M6 bolts clamp brackets across the steel tubes of a robot's mast, which are 25.4 mm wide with walls only 1.5 mm thick. At each of twelve bolts a part inside the tube must take the clamping force of about 10 kN from one side to the other; the tube's cross-holes will be drilled to suit it, and it must stay in place when the bolt is out. That makes 1,800 a year, indoors.

Without support, a tightened bolt would dish the 1.5 mm walls and then work loose. A plain sleeve through both walls carries the force instead.

It is as long as the tube is wide, 25.4 mm, so the bracket bears on sleeve and tube together. The bore is 6.6 mm, the normal clearance for M6. The outside is 12 mm, with both edges chamfered 0.5 mm to enter the holes.

The chamfered ends are the weakest section: 61 mm² under 10 kN gives 164 N/mm², below the 235 N/mm² at which S235 yields.

The same mild steel as the tube lets the sleeve be welded in, so it can't fall down the mast. It is turned, drilled and parted from 12.7 mm bar, and powder-coated with the finished mast.

CAD program (CadQuery, mm):

```python
"""Mast sleeve."""

import cadquery as cq

CLEAR = {2.5: 2.9, 3: 3.4, 4: 4.5, 5: 5.5, 6: 6.6}  # ISO 273 clearance holes
LEAD_IN = 0.5
TUBE = 25.4
SLEEVE_D = 12

length = TUBE

result = (
    cq.Workplane("XY")
    .circle(SLEEVE_D / 2)
    .extrude(length)
    .faces("<Z or >Z")
    .edges()
    .chamfer(LEAD_IN)
    .faces(">Z")
    .workplane(origin=(0, 0, length))
    .hole(CLEAR[6])
)
```
